The drive electronics of a small wooden-hulled carrier need a base that spreads their heat and shields the wood.

Datum: the hull's centreline (x) and the deck's front edge (y), in mm.
- Space: x ±210, y 699 to 1,122, on a flat 18 mm plywood floor that may hold some water.
- M4 fixing points: controllers x ±150, y 742 and 898; fuse block and busbar x ±52, y 762 and 794; contactor x ±34, y 846; enclosure x ±110, y 1,000; fuse x 150, y 923 and 1,007; converter x 130 and 186, y 1,048.
- All screws are driven from above.
- Mounting level: 24 mm above the floor.
- The equipment weighs about 2.1 kg and may see 12 g off a kerb.
- 300 a year.

Aluminium carries heat away and doesn't burn, and 5052 bends without cracking. I laser-cut 2 mm sheet and bend it to a hat: a top 350 mm long and 390 mm wide, with a 24 mm foot at each end. The height keeps terminals out of bilge water and leaves room below for nuts and screw ends.

Nobody can hold a nut under there, so the sixteen fixing points are 5.4 mm holes for M4 clinch nuts, drilled to size after cutting because the nuts need a true hole. Four 5.5 mm holes in the feet take screws into the floor.

Off a kerb the equipment pushes with about 250 N. All of it on a line at mid-span gives 250 x 350 / 4 / 260 mm³ = 84 MPa, which the sheet stands.

The part in OpenSCAD (millimetres):

```openscad
/* Power plate. Heat spreader and fire shield under the electrics; x runs to the tail.
The origin is on the floor, at the front foot's edge: x = 0 is the brief's y = 706, and y is the brief's -x, toward the hull's right. */

$fn = 96;
eps = 0.01;

ANGLE_HOLE = 5.5;
FUSE_HOLES = 84;
PLATE_W = 390;
PLATE_Y0 = 730;
PLATE_Y1 = 1080;
PLATE_T = 2;
PLATE_H = 24;  // floor to the plate's top
PLATE_FOOT = 24;
PLATE_SCREW_X = 125;
CONTROLLER_X = 150;
CONTROLLER_Y = 820;
CONTROLLER_HOLES = 156;
BUS_YS = [762, 794];
BUS_HOLES = 104;
TAP_X = 150;  // the converter's fuse
TAP_Y = 965;
CONTACTOR_Y = 846;
CONTACTOR_HOLES = 68;
BOX_Y = 1000;
BOX_HOLES = 220;
MODULE_Y = 1048;
CONVERTER_HOLES = 56;
CONVERTER_X = 158;
SIDES = [1, -1];  // left, right
PLATE_HOLES = concat(
    [for (s = SIDES, e = SIDES) [s * CONTROLLER_X, CONTROLLER_Y + e * CONTROLLER_HOLES / 2]],
    [for (y = BUS_YS, s = SIDES) [s * BUS_HOLES / 2, y]],
    [for (s = SIDES) [s * CONTACTOR_HOLES / 2, CONTACTOR_Y]],
    [for (s = SIDES) [s * BOX_HOLES / 2, BOX_Y]],
    [for (e = SIDES) [TAP_X, TAP_Y + e * FUSE_HOLES / 2]],
    [for (s = SIDES) [CONVERTER_X + s * CONVERTER_HOLES / 2, MODULE_Y]]
);
PLATE_SCREWS = [for (s = SIDES, y = [PLATE_Y0 - PLATE_FOOT / 2 - 1, PLATE_Y1 + PLATE_FOOT / 2 + 1]) [s * PLATE_SCREW_X, y]];
PLATE_L = PLATE_Y1 - PLATE_Y0 + 2 * PLATE_FOOT;
CLINCH_HOLE = 5.4;

function arc(center, r, from, to, steps = 24) =
    [for (i = [0 : steps]) let (a = from + (to - from) * i / steps) center + r * [cos(a), sin(a)]];

function reverse(points) = [for (i = [len(points) - 1 : -1 : 0]) points[i]];

// One face of the bent sheet, front to tail: level 0 is the underside, PLATE_T the top.
// The inner radius of every bend is PLATE_T.
function skin(level) =
    let (
        foot_r = 2 * PLATE_T - level,
        top_r = PLATE_T + level,
        foot_x = PLATE_FOOT - 2 * PLATE_T,
        top_x = PLATE_FOOT + PLATE_T,
        foot_z = 2 * PLATE_T,
        top_z = PLATE_H - 2 * PLATE_T
    )
    concat(
        [[0, level]],
        arc([foot_x, foot_z], foot_r, -90, 0),
        arc([top_x, top_z], top_r, 180, 90),
        arc([PLATE_L - top_x, top_z], top_r, 90, 0),
        arc([PLATE_L - foot_x, foot_z], foot_r, 180, 270),
        [[PLATE_L, level]]
    );

module folded() {
    rotate([90, 0, 0])
        linear_extrude(height = PLATE_W, center = true)
            polygon(concat(skin(0), reverse(skin(PLATE_T))));
}

module holes(spots, d) {
    for (p = spots)
        translate([p[1] - PLATE_Y0 + PLATE_FOOT, -p[0], -eps])
            cylinder(h = PLATE_H + 2 * eps, d = d);
}

difference() {
    folded();
    holes(PLATE_HOLES, CLINCH_HOLE);
    holes(PLATE_SCREWS, ANGLE_HOLE);
}
```
